Fingers must not be drawn in where a conveyor belt runs round its end drum, at the open side of a pallet robot. EN 619 applies. Keep the gap in front of the belt under 5 mm at the edge that a hand can reach.

Measure from the drum's axis. The belt is 204 mm wide and its outside runs at a radius of 45.5 mm. The drum's two bearing blocks are 226 mm apart inside and 270 outside, with noses 48 mm in front of the axis and tops 36 mm above it. Each nose has an M4 thread at axis height, 124 mm from the middle. The blocks move 5 mm either way when the belt is tensioned, and the gap must not change.

The robot's wall stands 60 mm in front of the axis, open from 9.5 mm above it. Pallets pass 45.5 mm above. Allow for a 50 N push. 1,000 a year.

If the gap has to survive tensioning, the guard must ride on the blocks and not on the wall. It screws flat to their noses, 48 mm from the axis, which puts it 2.5 mm off the belt in every position.

I laser-cut it from 3 mm S235 and fold it once. A bar 34.5 mm high crosses in front of the belt and ends level with the wall's opening, where the gap is 3.5 mm. Beside the belt, an ear at each end runs up the nose and back over the block's top, to 23 mm behind the axis. The ears end 6 mm below the pallet. The opening between them is 214 mm, 5 mm more than the belt at each side.

A 50 N push in the middle bends the bar by about 1 mm, so it stays off the belt.

The part in FreeCAD (millimetres):

```python
"""Nip guard. It sits on a drum's two blocks and moves with them: a bar before the belt, and an ear beside each of its edges. Origin on the drum's axis."""

import FreeCAD as App
import Part
from FreeCAD import Vector
import math

T2 = 1.9
T3 = 3.04
T5 = 4.76
T6 = 6.35
BEND_R = {T2: 2, T3: 3.2, T5: 6, T6: 8}  # inside radius on the brake
CLEAR = {3: 3.4, 4: 4.5, 5: 5.5, 6: 6.6, 8: 9, 10: 11, 12: 13.5}  # ISO 273 clearance holes
WALL_Z1 = 678
TRANSFER_Z = 714
BELT_T = 3
DRUM_D = 85
DRUM_L = 208
DRUM_Z = TRANSFER_Z - BELT_T - DRUM_D / 2
BED_W = 226
BLOCK_H = 72
BLOCK_T = 22
BLOCK_NOSE = 48
GUARD_DROP, GUARD_EAR, GUARD_GAP = 25, 23, 3  # DROP, EAR: from the drum's axis

top = BLOCK_H / 2
half_w = BED_W / 2 + BLOCK_T

# Section of the bent sheet, in the XZ plane at one end of the guard
r_in = BEND_R[T3]
r_out = r_in + T3
cx, cz = -BLOCK_NOSE + r_in, top - r_in  # centre of the bend
c45 = math.cos(math.radians(45))


def point(x, z):
    return Vector(x, -half_w, z)


inner_low = point(-BLOCK_NOSE, -GUARD_DROP)
inner_a = point(-BLOCK_NOSE, cz)
inner_mid = point(cx - r_in * c45, cz + r_in * c45)
inner_b = point(cx, top)
inner_end = point(GUARD_EAR, top)
outer_end = point(GUARD_EAR, top + T3)
outer_b = point(cx, top + T3)
outer_mid = point(cx - r_out * c45, cz + r_out * c45)
outer_a = point(-BLOCK_NOSE - T3, cz)
outer_low = point(-BLOCK_NOSE - T3, -GUARD_DROP)

section = Part.Wire([
    Part.LineSegment(inner_low, inner_a).toShape(),
    Part.Arc(inner_a, inner_mid, inner_b).toShape(),
    Part.LineSegment(inner_b, inner_end).toShape(),
    Part.LineSegment(inner_end, outer_end).toShape(),
    Part.LineSegment(outer_end, outer_b).toShape(),
    Part.Arc(outer_b, outer_mid, outer_a).toShape(),
    Part.LineSegment(outer_a, outer_low).toShape(),
    Part.LineSegment(outer_low, inner_low).toShape(),
])
guard = Part.Face(section).extrude(Vector(0, 2 * half_w, 0))

# Opening for the drum and belt, between the ears
x0 = -BLOCK_NOSE - T3 - 1
length = GUARD_EAR + 1 - x0
gap_w = DRUM_L + 2 * GUARD_GAP
opening = Part.makeBox(length, gap_w, BLOCK_H, Vector(x0, -gap_w / 2, WALL_Z1 - DRUM_Z))
opening = opening.makeFillet(2, [e for e in opening.Edges if e.BoundBox.XLength > length / 2])

# Screw holes into the blocks
holes = [
    Part.makeCylinder(CLEAR[4] / 2, length, Vector(x0, y, 0), Vector(1, 0, 0))
    for y in ((BED_W + BLOCK_T) / 2, -(BED_W + BLOCK_T) / 2)
]

guard = guard.cut([opening] + holes).removeSplitter()

result = guard
Part.show(result)
```
